A round headlamp sits deep behind a curved, dark front panel on a van. A trim ring must bridge the two and carry the lamp.

Datum: the lamp's axis, which points straight ahead; depths forward from a plane 16 mm ahead of the lamp's mounting flange.
- Lamp body 132 mm across. Its flange is 3 mm thick, with three holes at 75 mm radius, the first straight up. 4.2 x 13 tapping screws come from behind.
- The panel, 3 mm thick, has a 169.8 mm hole on the same axis. Its face lies about 23 mm ahead on the outboard side and 65 inboard. The ring goes in from behind, is glued there, and should stand slightly proud.
- The lamp weighs 0.6 kg. Sun, stones, car washes, -30 to 60 °C.
- 400 a year, for the right side.

The ring is a deep cup with an open floor. The floor, 3 mm thick, has a 132.6 mm hole, 0.3 clear of the lamp all round. The wall's front edge follows the panel's curve and stands 2 mm proud, so it is low outboard and tall inboard. That slanted rim on a closed ring suits moulding, and ASA keeps its colour in the sun.

Both faces of the wall have just under 1 degree of draft. It is about 4 mm thick at the floor and thins to 2.1 at the tallest part. The outside is widest, 170.2 mm, just past the rounded heel. The parting line goes there. That width is only 0.2 mm a side more than the 169.8 hole, which the spread of a moulding this size and a little flex can use up, so it's the glue that must keep the ring from being pulled out forwards.

Three bosses, 8 mm across, reach back 13 mm to the lamp's flange. Their blind holes taper from 3.4 to 3 mm, and the screws bite 10 mm deep. The main inside corner has a 2 mm radius.

CAD program (build123d, mm):

```python
"""Right lamp bezel, in the van's axes: X forward, Y left, Z up, from the ground under the rear axle.
The brief's datum, on the lamp's axis, lies at X 2282, Y -326, Z 728."""

import functools
import math
from itertools import accumulate
from build123d import *

X, Y, Z = Vector(1, 0, 0), Vector(0, 1, 0), Vector(0, 0, 1)
KEEP = Mode.INTERSECT
HALF_WIDTH, LEAN = 525, 6  # the sides stand upright to the waist and lean in above it
WAIST_Z = 655
NOSE_X = 1796
WALL = 3
ROOT_R = 2  # inside corners of mouldings
NOSE_TAPER = 1.5
NOSE_CROWN = 1900
NOSE_ROWS = [(460, 2352, 215), (540, 2366, 212), (620, 2371, 208), (730, 2362, 204), (840, 2338, 198), (1145, 2256, 175), (1415, 2170, 146), (1560, 2116, 134)]
LAMP_Y, LAMP_Z, LAMP_X, LAMP_D, BEZEL_D = 326, 728, 2282, 132, 170


def sin(degrees):
    return math.sin(math.radians(degrees))


def cos(degrees):
    return math.cos(math.radians(degrees))


def tan(degrees):
    return math.tan(math.radians(degrees))


def ring(radius, count, start=0, about=(0, 0)):
    """Places on a bolt circle."""
    return [(about[0] + radius * cos(start + 360 * k / count), about[1] + radius * sin(start + 360 * k / count)) for k in range(count)]


def outline(*corners):
    """A sketch through corners (u, v), or (u, v, radius) where one is rounded."""
    area = sum(a[0] * b[1] - b[0] * a[1] for a, b in zip(corners, corners[1:] + corners[:1]))
    with BuildSketch(mode=Mode.PRIVATE) as sketch:
        Polygon(*[c[:2] for c in corners][::1 if area > 0 else -1], align=None)
        for u, v, radius in (c for c in corners if len(c) > 2):
            fillet(sketch.vertices().sort_by_distance((u, v, 0))[0], radius)
    return sketch.sketch


def turned(*profile, on=Plane.XY, mode=Mode.ADD):
    """Revolves corners (radius, height) about a plane's normal."""
    revolve(on.location * (Plane.XZ * outline(*profile)), Axis(on.origin, on.z_dir), mode=mode)


def half_width(z):
    return HALF_WIDTH - tan(LEAN) * max(z - WAIST_Z, 0)


def faired(rows, count):
    """Rows at even steps on smooth curves through the given ones."""
    steps = [math.hypot(b[0] - a[0], max(abs(v - u) for u, v in zip(a[1:], b[1:]))) for a, b in zip(rows, rows[1:])]
    rates = [[(v - u) / h for u, v in zip(a, b)] for a, b, h in zip(rows, rows[1:], steps)]
    slopes = [rates[0], *([2 * p * q / (p + q) if p * q > 0 else 0 for p, q in zip(a, b)] for a, b in zip(rates, rates[1:])), rates[-1]]
    out = []
    for i in range(count):
        s, k = i * sum(steps) / (count - 1), 0
        while k < len(steps) - 1 and s > steps[k]:
            s, k = s - steps[k], k + 1
        t, h = s / steps[k], steps[k]
        out.append([(1 + 2 * t) * (1 - t) ** 2 * a + t * (1 - t) ** 2 * h * p + t * t * (3 - 2 * t) * b + t * t * (t - 1) * h * q
                    for a, b, p, q in zip(rows[k], rows[k + 1], slopes[k], slopes[k + 1])])
    return out


def corner_of(reach, half, corner, crown, taper=0):
    """Where a plan's corner arc has its centre, and the angle at which it meets the crowned end."""
    angle = 0
    for _ in range(8):
        x = reach - crown + (crown - corner) * cos(angle)
        y = half - x * tan(taper) - corner / cos(taper)
        angle = math.degrees(math.asin(y / (crown - corner)))
    return x, y, angle


def plan(z, seam, tip, half, corner, crown, taper=0, steps=(6, 8)):
    """Points round one end of the body at a height: flank, corner, crowned end, corner, flank."""
    way, reach = math.copysign(1, tip - seam), abs(tip - seam)
    x, y, angle = corner_of(reach, half, corner, crown, taper)
    points = [(reach - crown + crown * cos(angle * k / steps[0]), crown * sin(angle * k / steps[0])) for k in range(steps[0])]
    points += [(x + corner * cos(a), y + corner * sin(a)) for a in (angle + (90 - taper - angle) * k / steps[1] for k in range(steps[1] + 1))]
    points += [(-120, half + 120 * tan(taper))]
    return [Vector(seam + way * u, way * v, z) for u, v in [(u, -v) for u, v in points[:0:-1]] + points]


def heading(line, k):
    chords = [b - a for a, b in zip(line[max(k - 1, 0):k + 1], line[max(k - 1, 0) + 1:k + 2])]
    return sum((c / c.length ** 2 for c in chords), Vector())


def sunk(rows, depth, axis):
    """The same rows of points a depth under the surface; each row stays square to the axis."""
    out, columns = [], list(zip(*rows))
    for i, row in enumerate(rows):
        normals = [heading(row, k).cross(heading(columns[k], i)).normalized() for k in range(len(row))]
        drop = depth * sum(n.dot(axis) for n in normals) / len(row)
        flats = [n - axis * n.dot(axis) for n in normals]
        out.append([p - axis * drop - f * ((depth - drop * n.dot(axis)) / f.length ** 2) for p, n, f in zip(row, normals, flats)])
    return out


def end_body(rows, depth):
    """Lofts plans into one end of the body, a depth under its skin."""
    marks = [0, *accumulate((b - a).length for a, b in zip(rows[0][1:-2], rows[0][2:-1]))]
    wires = []
    for p in sunk(rows, depth, Z):
        bow = Edge.make_spline(p[1:-1], [(p[1] - p[0]).normalized(), (p[-1] - p[-2]).normalized()], parameters=marks, scale=False)
        wires.append(Wire([Edge.make_line(p[0], p[1]), bow, Edge.make_line(p[-2], p[-1]), Edge.make_line(p[-1], p[0])]))
    return Solid.make_loft(wires)


@functools.cache
def nose_body(depth=0):
    def half(z):  # the crease at the waist fades out on the nose
        return half_width(z) - tan(LEAN) * max(40 - abs(z - WAIST_Z), 0) ** 2 / 160
    return end_body([plan(z, NOSE_X, tip, half(z), corner, NOSE_CROWN, NOSE_TAPER) for z, tip, corner in faired(NOSE_ROWS, 28)], depth)


LAMP_SCREWS, BEZEL_PARTING = ring(75, 3, 90), ROOT_R + 0.5  # the bezel is widest past its rounded heel


@functools.cache
def make_right_lamp_bezel():
    on, r = Plane((LAMP_X, -LAMP_Y, LAMP_Z), Y, X), BEZEL_D / 2
    with BuildPart() as bezel:
        turned((LAMP_D / 2 + 0.3, -WALL), (r + 0.1, -WALL, ROOT_R + WALL), (r + 0.1, BEZEL_PARTING), (r - 1.1, 90), (r - 2.6, 90), (r - 4, 0, ROOT_R), (LAMP_D / 2 + 0.3, 0), on=on)
        for u, v in LAMP_SCREWS:
            turned((1.7, -16), (4, -16), (4.3, -WALL, WALL / 4), (5.05, -WALL), (5.05, -1), (1.5, -1), (1.5, -WALL), on=Plane(on.location * Pos(u, v)))
        add(nose_body(-2), mode=KEEP)
    return bezel.part


result = make_right_lamp_bezel()
```
